To aim a spray head sideways, a servo turns its mast through one pair of gears on top of a vehicle's deck; this is the gear on the mast. The servo's steel pinion has 36 teeth of module 1, lies 40 mm from the mast's axis and has its teeth from 7 to 15 mm above the deck. The mast is 19.05 mm thick and gets a 4 mm cross pin 30 mm long, at a height that this piece may choose. Screw heads stand 2.2 mm above the deck under it. The cover leaves a radius of 27 mm round the mast and 34 mm of height. The mast needs up to 3.7 N m, swings half a turn at most and reverses often, in grease. Yearly need: five.

A 40 mm centre distance with 36 teeth of module 1 leaves 44 for this gear, 46 mm over the tips, which clears the cover's 27 mm radius. At 3.7 N m the teeth carry 3.7 / 0.022 = 168 N. Over 8 mm of width that is about 50 MPa at the root, so aluminium will do. I take 7075-T6 and anodise it, since the steel pinion would rub bare aluminium.

The teeth are exactly as wide as the pinion's and lie at its height, 4.8 mm above the screw heads. The pin can't pass through the toothed part, so a hub of 32 mm rises above it to 22 mm in all and has the hole halfway up, 15 mm from the lower face. At 32 mm it hides the 30 mm pin's ends.

The bore is 0.1 mm over the mast, so the gear slides down its length by hand. The blank is turned, then hobbed with 0.15 mm of backlash, and the pin hole is drilled.

The part in CadQuery (millimetres):

```python
"""Pan gear. z = 0 is its lower face, 7 mm above the deck; the hub points up."""

import math
import cadquery as cq

MAST_D = 19.05
PAN_TEETH = 44
MODULE = 1
BACKLASH = 0.15
GEAR_W = 8
PAN_GEAR_HUB, PAN_GEAR_L, GEAR_PIN_Z = 32, 22, 15
MAST_PIN = 4
EDGE = 0.5  # lead-in at the bore's lower mouth


def polar(r, degrees):
    angle = math.radians(degrees)
    return r * math.cos(angle), r * math.sin(angle)


def gear_outline(teeth):
    """Involute teeth, 20 degrees, one of them on +x."""
    pitch = MODULE * teeth / 2
    base = pitch * math.cos(math.radians(20))
    involute = lambda r: math.tan(t := math.acos(min(base / r, 1))) - t
    half = lambda r: math.degrees((math.pi * MODULE / 2 - BACKLASH) / (2 * pitch) + involute(pitch) - involute(r))
    radii = (pitch - 1.25 * MODULE, pitch, pitch + MODULE)
    flanks = [[polar(r, 360 * k / teeth + way * half(r)) for r in radii[::-way]] for k in range(teeth) for way in (-1, 1)]
    outline = cq.Workplane("XY").moveTo(*flanks[-1][-1])
    for start, middle, end in flanks:
        outline = outline.lineTo(*start).threePointArc(middle, end)
    return outline.close()


cross_hole = (
    cq.Workplane("YZ")
    .center(0, GEAR_PIN_Z)
    .circle(MAST_PIN / 2)
    .extrude(100, both=True)
)

result = (
    gear_outline(PAN_TEETH)
    .extrude(GEAR_W)
    .faces(">Z")
    .workplane(origin=(0, 0, 0))
    .circle(PAN_GEAR_HUB / 2)
    .extrude(PAN_GEAR_L - GEAR_W)
    .faces(">Z")
    .workplane(origin=(0, 0, 0))
    .hole(MAST_D + 0.1)
    .faces("<Z")
    .edges(cq.selectors.NearestToPointSelector((0, 0, 0)))
    .chamfer(EDGE)
    .cut(cross_hole)
)
```
